- A pull link between a servo crank and a slider in a small combat robot.
- Datum: the slider's pin at rest. The crank's pin is then 41.2 mm behind it and 11.9 mm below; both pins lie across the robot.
- Slider end: M2 screw in a fork 4.2 mm wide.
- Crank end: M2.5 screw drawn tight on a brass sleeve, 3.5 mm across and 4 mm long.
- Obstacles on the centre line: a rail whose top is 3.4 mm below the datum and which ends 9 mm behind it; a block whose top is 6.1 mm below, from 12.6 to 15.1 mm behind.
- The slider's pin moves from 3.1 mm forward to 9.6 mm back along the rail. Slider, rail and block then tilt together, rear end down, by up to 40°, which takes the pin to 15.9 mm back and 4.9 mm below the datum.
- With the servo stalled: a pull of 75 N, or a push of 110 N when the slider is fully forward.
- Quantity: 120 a year.

A straight bar between these pins would cut into the end of the rail and the block behind it. The link therefore arches upward by 5 mm at the middle, which clears the rail's end by about 1 mm at rest and 0.4 mm with the slider fully forward.

The arch costs bending. At 110 N the middle sees 110 × 5 = 550 N mm. In a section 6 mm high and 3.6 mm thick that is 25.5 MPa, plus 5.1 MPa of plain compression: about 31 MPa. PETG carries it if the print is solid and its layers follow the arch, so the link is printed on its side.

The thickness of 3.6 mm leaves 0.3 mm on each side in the fork and 0.2 mm at each end of the sleeve, so the tight crank screw cannot clamp the link. The crank end swells to 7 mm across, because its 3.7 mm bore would leave too little of a 6 mm bar.

CAD program (CadQuery, mm):

```python
"""Claw link.

The origin is the slider's pin, and y runs straight to the crank's pin.
In the robot at rest, the link is turned 16 degrees from this, crank end down.
"""

from math import atan, cos, degrees, dist, radians, sin
import cadquery as cq

PLAY = 0.3
M2_CLEAR = 2.3
SLEEVE_SEAT = 3.7
FLOOR = 2.5
SERVO_W = 12
HORN_R = 14
SERVO_Z = FLOOR + SERVO_W / 2
SERVO_AT = {"fin": (9, -20.6), "arm": (9, -20.6), "claw": (13.3, 37)}  # the output's x and y
HORN_ANGLE = {"fin": 172, "arm": 80, "claw": 130}  # up from rearward
RAIL_HALF = 1.8
SLIDER_PIN = (-9, 33.6)
CLAW_LINK_W, CLAW_LINK_ARCH = 6, 5
CRANK_R = 14
CRANK_ANGLE = 110
CRANK_BOSS_R = 3.5
SIDE_VIEW = "YZ"  # sketch in y and z, extrude along x


def polar(centre, radius, angle):
    return centre[0] + radius * cos(radians(angle)), centre[1] + radius * sin(radians(angle))


def horn_point(robot, radius=HORN_R):
    """The y and z of a point on the servo's horn."""
    return polar((SERVO_AT[robot][1], SERVO_Z), radius, HORN_ANGLE[robot])


def crank_point():
    """The y and z of the crank's pin at rest, from the wheel axle and the floor."""
    return polar(horn_point("claw", 0), CRANK_R, CRANK_ANGLE)


length = dist(crank_point(), SLIDER_PIN)
half_w = CLAW_LINK_W / 2
slope = degrees(2 * atan(2 * CLAW_LINK_ARCH / length))  # of the arch at its ends

# Arched over the rail
link = (
    cq.Workplane(SIDE_VIEW)
    .moveTo(*polar((0, 0), half_w, 90 + slope))
    .threePointArc((length / 2, CLAW_LINK_ARCH + half_w), polar((length, 0), half_w, 90 - slope))
    .lineTo(*polar((length, 0), half_w, 270 - slope))
    .threePointArc((length / 2, CLAW_LINK_ARCH - half_w), polar((0, 0), half_w, 270 + slope))
    .threePointArc(polar((0, 0), half_w, 180 + slope), polar((0, 0), half_w, 90 + slope))
    .close()
    .extrude(RAIL_HALF, both=True)
    .moveTo(length, 0)
    .circle(CRANK_BOSS_R)
    .extrude(RAIL_HALF, both=True)
)

# Pin holes, with a chamfer at the mouth
for y, bore in ((0, M2_CLEAR), (length, SLEEVE_SEAT)):
    link = (
        link.copyWorkplane(cq.Workplane("ZY", origin=(-RAIL_HALF, 0, 0)))
        .pushPoints([(0, y)])
        .cskHole(bore, bore + 2 * PLAY, 90)
    )

result = link
```
